At each end of a mobile robot's frame, two upright posts carry a top module. A beam between their upper ends keeps them from leaning.

- Posts: 30 mm square steel tube, centres 203 mm either side of the robot's centreline, standing on a plate whose top is 163 mm above the floor.
- Sideways load: 290 N per pair of posts, at 352 mm.
- A plastic roof rests on foam tape, 12 mm wide, along the beam's top. The tape lies in two lengths, which leave the middle 90 mm free.
- Straight under the front beam, 30 mm left of the centreline, sits an M5 socket screw with an 8.5 mm head. It must come out with the beam in place. A cable bundle runs along the beam's underside and crosses above the screw; it is tied 50 mm left and 95 mm right of the centreline.
- The frame is welded and then powder coated.
- One piece should serve front and rear; 1,000 a year.

Between the posts' inner faces there are 406 - 30 = 376 mm, so I saw that length from 20 x 20 x 2 mm box tube, with square ends for welding. The flat top is wide enough for the foam.

If the posts were hinged at the plate, each beam end would take 145 N x 189 mm = 27 N m. On 725 mm³ that is 38 MPa, so the small tube is ample.

Welding closes both ends, and the tube needs a vent. I make the vent do a second job: a 10 mm hole through both walls, 158 mm from one end, lies right over the screw. Key and screw head both pass, but on a wired robot the left tie must first be cut and the cable bundle drawn aside. The hole is near the middle, where a sideways load hardly bends the beam. In the rear beam it is only a vent.

The model, in build123d:

```python
"""End beam, drawn upright: z = 0 is its left end, and y is up on the robot. Its vent goes right through, and lets a key down to the M5 screw under the front beam."""

from build123d import *

POST_Y = 203
POST = 30
BEAM = 20
BEAM_WALL = 2
BEAM_R = 3
DRIVER_HOLE = 10
STRAP_Y = -30
UNDER = (Align.CENTER, Align.CENTER, Align.MAX)
REAR = (1, 0, 0)
LEFT = (0, -1, 0)


def facing(origin, normal, x_dir=None):
    """A plane through origin that looks along normal; its x is level."""
    return Plane(origin, x_dir=x_dir or (REAR if abs(normal[2]) == 1 else (-normal[1], normal[0], 0)), z_dir=normal)


def drill(plane, points, d, depth):
    with Locations(*[plane.location * Pos(*p) for p in points]):
        Cylinder(d / 2, depth, align=UNDER, mode=Mode.SUBTRACT)


def slab(size, radius, z0, z1, at=(0, 0), mode=Mode.ADD):
    with BuildSketch(Plane.XY.offset(z0)) as plan:
        with Locations(at):
            RectangleRounded(size[0], size[1], radius)
    extrude(plan.sketch, amount=z1 - z0, mode=mode)


def box_tube(size, wall, radius, length):
    with BuildPart() as tube:
        slab((size, size), radius, 0, length)
        slab((size - 2 * wall, size - 2 * wall), radius - wall, 0, length, mode=Mode.SUBTRACT)
    return tube.part


END_BEAM_HOLE = facing((0, -BEAM / 2, POST_Y - POST / 2 + STRAP_Y), LEFT)

with BuildPart() as tube:
    add(box_tube(BEAM, BEAM_WALL, BEAM_R, 2 * POST_Y - POST))
    drill(END_BEAM_HOLE, [(0, 0)], DRIVER_HOLE, BEAM)

result = tube.part
```
